Body of a motor-driven slide, bolted to the machine. x from its motor end, y from centre, z from the bed. End plates stand 273 mm apart.
- Guide rail: 15 wide on z 10, near side y 12.5; M4 at x 107.5, 167.5, 227.5. Its block sweeps y 3–37, z 13–34.
- Nut flange: sweeps radius 24 about y −12, z 32, with flats at y −26.5 and 2.5.
- Bearing blocks: on z 10, 70 wide, foot slots about y 10, at least 2.5 deep, 5.04 wide at the motor end and 5.5 at the far end, where the bearing sets the block. M4 from below at (22, 29.5), (43, 29.5), (65, ±29.5); M5 from above at (266.5, ±29.5), from below at (266.5, 3).
- End plates: M4, z 5.5, y −29, 5, 24; far end ±36.
- Bed: M5 at y ±31.5, x 90, 140, 190, 240; M4 from above, x 115, 215.
- Switch rail: M3, near side, z 24, x 91, 102, 240, 251.
- Earth wire: M4, far side.
- Carriage wings pass above z 47.5. The carriage's nut housing sweeps y −31 to 3 above z 11.5, and its keel y −21 to −3 above z 8.5.
- Bumpers, on the bearing blocks' inner faces: 14 across, at y −18, z 15.5 and y −6, z 48.5.

Thrust 1,000 N; 4.2 kN in a crash. 500 yearly.

Nearly every neighbour runs along x, so one constant section serves them all: a channel extruded in 6063, sawn and then milled.

The underside is milled first. From it the seats, both rib flanks and both ends are cut in one set-up, which keeps rail and bearing blocks parallel. The rib runs from y 7.5 to 12.5 and stands 2 mm high. It keys the motor-end block with 0.04 mm of play. The far block has 0.5 mm, so that it centres on its bearing before its screws are tightened. The rib's far flank is also the rail's side stop.

The floor is 10 mm thick and gives the rail's M4 and the bed's M5 screws thread right through. A trough down to z 6.5 clears the nut flange, which reaches z 8, by 1.5 mm below and 1.3 mm at the trough's edges.

Walls are 5 mm thick and end at z 46, 1.5 mm under the wings. The far wall is recessed to y 38, 1 mm clear of the guide block. With the panel sunk in its outside, that leaves 2 mm, the thinnest place. The near wall keeps 4 mm there for the switch rail's M3 threads.

CAD program (build123d, mm):

```python
"""Base. It starts at x = 0, but places along x are listed from the motor end plate's outer face, PLATE_T before it."""

import math
from build123d import *

AXIS_Y = -12
TAP_DRILL = {3: 2.5, 4: 3.3, 5: 4.2, 6: 5}
CLEAR = {3: 3.4, 4: 4.5, 5: 5.5}
CBORE = {4: 7.5, 5: 9}
CBORE_DEPTH = 4.5
DRILL_ANGLE = 140
PLATE_T, BASE_L = 10, 273
BASE_END = PLATE_T + BASE_L
HALF_W, WALL_IN, WALL_TOP = 41, 36, 46
PANEL_DEPTH, PANEL_LOW, PANEL_HIGH = 1, 12, 37  # the sunk panel along each side
PANEL_Y = HALF_W - PANEL_DEPTH
BEVEL_Z, BEVEL_Y = 42, 38.5
EDGE_R = 0.4
FLOOR_Z, SEAT_HALF, SEAT_STOCK = 10, 35.5, 0.5  # milled seat of rail and blocks
TROUGH_Z, TROUGH_TOP, TROUGH_BOTTOM = 6.5, 12.5, 9  # room for the nut's flange and the lower bumpers
RECESS_Y, RECESS_Z = 38, 35  # room for the guide block in the far wall
RIB_W, RIB_Z = 5, 12  # the rail's datum, and the key of the motor-end bearing block
PORT_Z, PORT_DEPTH = 5.5, 15  # M4 holes in the ends
FRONT_PORTS_Y, REAR_PORTS_Y = (-29, 5, 24), (-36, 36)
BOLT_Y, MOUNT_Y = 29.5, 31.5  # rows of the block screws, and of the mounting holes, whose screw heads pass the rail
MOUNT_TAPS_X, MOUNT_BORES_X = (100, 150, 200, 250), (125, 225)
EARTH_X = 20
EARTH_Z = 6
EARTH_TAP = 9
SENSOR_X, SENSOR_L, SENSOR_Z = 96, 170, 24
SENSOR_SCREWS = (5, 16, SENSOR_L - 16, SENSOR_L - 5)
SENSOR_Y = -PANEL_Y
GUIDE_Y = 20
RAIL_X = 87.5
RAIL_L = 180
RAIL_W = 15
RAIL_PITCH = 60
RAIL_HOLES = 3
DATUM_Y = GUIDE_Y - RAIL_W / 2
RAIL_SCREWS_X = [RAIL_X + RAIL_L / 2 + (k - RAIL_HOLES // 2) * RAIL_PITCH for k in range(RAIL_HOLES)]
FIXED_X, FIXED_T, SUPPORT_T = 65, 20, 13
SUPPORT_X = BASE_END - SUPPORT_T
SUPPORT_SEAT = 6
HOUSING_BOLTS = [(32, BOLT_Y), (53, BOLT_Y), *[(FIXED_X + FIXED_T / 2, s * BOLT_Y) for s in (1, -1)]]  # from below
SUPPORT_BOLT_X = SUPPORT_X + SUPPORT_T / 2
SUPPORT_BOLTS = [(SUPPORT_BOLT_X, s * BOLT_Y) for s in (-1, 1)]
SUPPORT_FOOT_BOLT = (SUPPORT_BOLT_X, 3)  # from below: with the near screw it straddles the bumpers' line
UP = (Align.CENTER, Align.CENTER, Align.MIN)


def facing(way, points):
    """Places on a face that looks the given way."""
    return [Location(Plane(origin=p, z_dir=way)) for p in points]


def drilled(d, depth, point_d=None, mouth=0):
    """A blind hole down from z = 0, with the drill's point and a lead-in at its mouth."""
    r, tip = d / 2, (point_d or d) / 2
    corners = [(0, 0), (r + mouth, 0), (r, -mouth), (r, -depth), (tip, -depth), (0, -depth - tip / math.tan(math.radians(DRILL_ANGLE / 2)))]
    return turned(corners)


def tapped(d, depth):
    return drilled(d, depth, TAP_DRILL[d])


def counterbored(d, depth, seat, bore=None):
    r, big = CLEAR[d] / 2, (bore or CBORE[d]) / 2
    return turned([(0, 0), (big, 0), (big, -seat), (r, -seat), (r, -depth), (0, -depth)])


def turned(corners):
    """A body of revolution about z from its corners (radius, z)."""
    points = [(r, 0, z) for r, z in dict.fromkeys(corners)]
    return Solid.revolve(Face(Wire.make_polygon(points)), 360, Axis.Z)


def mirrored(half):
    """A whole outline from its +y half."""
    return [*half, *[(-y, z) for y, z in reversed(half)]]


SIDE = [(HALF_W, 0), (HALF_W, PANEL_LOW), (PANEL_Y, PANEL_LOW + PANEL_DEPTH),
        (PANEL_Y, PANEL_HIGH - PANEL_DEPTH), (HALF_W, PANEL_HIGH), (HALF_W, BEVEL_Z)]


def corners_at(sketch, points):
    return [v for v in sketch.vertices() if any(math.dist((v.X, v.Y), p) < 0.01 for p in points)]


def base_section(stock=0):
    """The base's section; with stock, as it leaves the die."""
    seat, ledge = FLOOR_Z + stock, FLOOR_Z + SEAT_STOCK
    wall = [(HALF_W, -stock), *SIDE[1:], (BEVEL_Y, WALL_TOP), (WALL_IN, WALL_TOP)]
    recess = [(WALL_IN, RECESS_Z + RECESS_Y - WALL_IN), (RECESS_Y, RECESS_Z), (RECESS_Y, ledge)]
    step = [] if stock else [(SEAT_HALF, ledge), (SEAT_HALF, FLOOR_Z)]
    rib = [(DATUM_Y + stock, seat), (DATUM_Y + stock, RIB_Z), (DATUM_Y - RIB_W - stock, RIB_Z), (DATUM_Y - RIB_W - stock, seat)]
    trough = [(AXIS_Y + TROUGH_TOP + stock, seat), (AXIS_Y + TROUGH_BOTTOM, TROUGH_Z), (AXIS_Y - TROUGH_BOTTOM, TROUGH_Z), (AXIS_Y - TROUGH_TOP - stock, seat)]
    with BuildSketch() as section:
        Polygon(*wall, *recess, *step, *rib, *trough, *[(-y, z) for y, z in reversed([*wall, (WALL_IN, ledge), *step])], align=None)
        fillet(corners_at(section, mirrored(wall[1:]) + recess + trough[1:3]), EDGE_R)
    return section.sketch


with BuildPart() as base:
    extrude(Plane.YZ * base_section(), BASE_L, dir=(1, 0, 0))
    with Locations([(x - PLATE_T, GUIDE_Y, 0) for x in RAIL_SCREWS_X]):
        Cylinder(4 / 2, FLOOR_Z, align=UP, mode=Mode.SUBTRACT)
    with Locations([(x - PLATE_T, y, 0) for x, y in SUPPORT_BOLTS]):
        Cylinder(5 / 2, FLOOR_Z, align=UP, mode=Mode.SUBTRACT)
    with Locations(facing((0, 0, -1), [(x - PLATE_T, y, 0) for x, y in [SUPPORT_FOOT_BOLT]])):
        add(counterbored(5, FLOOR_Z, SUPPORT_SEAT), mode=Mode.SUBTRACT)
    with Locations(facing((0, 0, -1), [(x - PLATE_T, y, 0) for x, y in HOUSING_BOLTS])):
        add(counterbored(4, FLOOR_Z, CBORE_DEPTH), mode=Mode.SUBTRACT)
    with Locations([(x - PLATE_T, s * MOUNT_Y, 0) for x in MOUNT_TAPS_X for s in (-1, 1)]):
        Cylinder(5 / 2, FLOOR_Z, align=UP, mode=Mode.SUBTRACT)
    with Locations([(x - PLATE_T, s * MOUNT_Y, FLOOR_Z) for x in MOUNT_BORES_X for s in (-1, 1)]):
        add(counterbored(4, FLOOR_Z, CBORE_DEPTH), mode=Mode.SUBTRACT)
    with Locations(facing((-1, 0, 0), [(0, y, PORT_Z) for y in FRONT_PORTS_Y]) + facing((1, 0, 0), [(BASE_L, y, PORT_Z) for y in REAR_PORTS_Y])):
        add(tapped(4, PORT_DEPTH), mode=Mode.SUBTRACT)
    with Locations(facing((0, 1, 0), [(SENSOR_X - PLATE_T + x, SENSOR_Y, SENSOR_Z) for x in SENSOR_SCREWS])):
        Cylinder(3 / 2, PANEL_Y - WALL_IN, align=UP, mode=Mode.SUBTRACT)
    with Locations(facing((0, 1, 0), [(EARTH_X - PLATE_T, HALF_W, EARTH_Z)])):
        add(tapped(4, EARTH_TAP), mode=Mode.SUBTRACT)

result = base.part
```
